Each pole of a 1600 A switchgear breaker has a ring-shaped current sensor, cast solid in resin, and this conductor joins one end of its winding to a terminal. Measured from the ring's centre, the winding has an outer radius of 57 mm and the core inside it one of 53 mm; the terminal is a 7 mm brass insert with an M4 thread right through, lying parallel to the ring's axis, 82 mm below the centre and 9 mm to the side, with its inner end 8 mm behind the ring's mid-plane. The conductor carries 6.7 A continuously and 42,000/240 = 175 A in a fault until the breaker opens, and 2,400 are needed a year.

Two straight legs and one bend are enough to get from the winding to the terminal, so this is a piece of 2 mm copper wire bent once. Its 3.14 mm² carries 6.7 A at 2.1 A/mm². At 175 A it sees 56 A/mm² and warms by (56×10⁶)² × 1.72×10⁻⁸ / 3.45×10⁶ = 16 K in a full second, far longer than the breaker takes to open.

The upper end lies 54 mm below the ring's centre. At 9 mm to the side the winding's surface is 56.3 mm down, so the wire is buried 2.3 mm for its soldered joint and still clears the core by about 1.6 mm.

The lower leg runs 79 mm below the centre, 3 mm above the terminal's axis. The wire's edge is then 2 mm from that axis, just outside the M4 thread, so its end is soldered to the brass wall and leaves the thread open. The bend has a 3 mm radius at the wire's centre.

CAD program (CadQuery, mm):

```python
"""Sensor lead. The origin is level with the ring's centre and in its mid-plane, but 9 mm to the side, in the wire's own plane; y runs to the back, z up."""

import cadquery as cq

SIDES = (-1, 1)
LOWER_Z = 338
INSERT_L = 11
SENSOR_Y = (54, 92)
SENSOR_CORE = (38, 53, 22)
SENSOR_TERMINALS_XZ = [(s * 9, 256) for s in SIDES]

LEAD_D = 2
LEAD_R = 3
LEAD_TOP, LEAD_Z = -SENSOR_CORE[1] - 1, SENSOR_TERMINALS_XZ[1][1] + 3 - LOWER_Z
longer = 0

path = (
    cq.Workplane("YZ")
    .moveTo(0, LEAD_TOP + longer)
    .lineTo(0, LEAD_Z + LEAD_R)
    .tangentArcPoint((LEAD_R, LEAD_Z), relative=False)
    .lineTo((SENSOR_Y[1] - SENSOR_Y[0]) / 2 - INSERT_L + longer, LEAD_Z)
)

result = (
    cq.Workplane("XY", origin=(0, 0, LEAD_TOP + longer))
    .circle(LEAD_D / 2)
    .sweep(path)
)
```
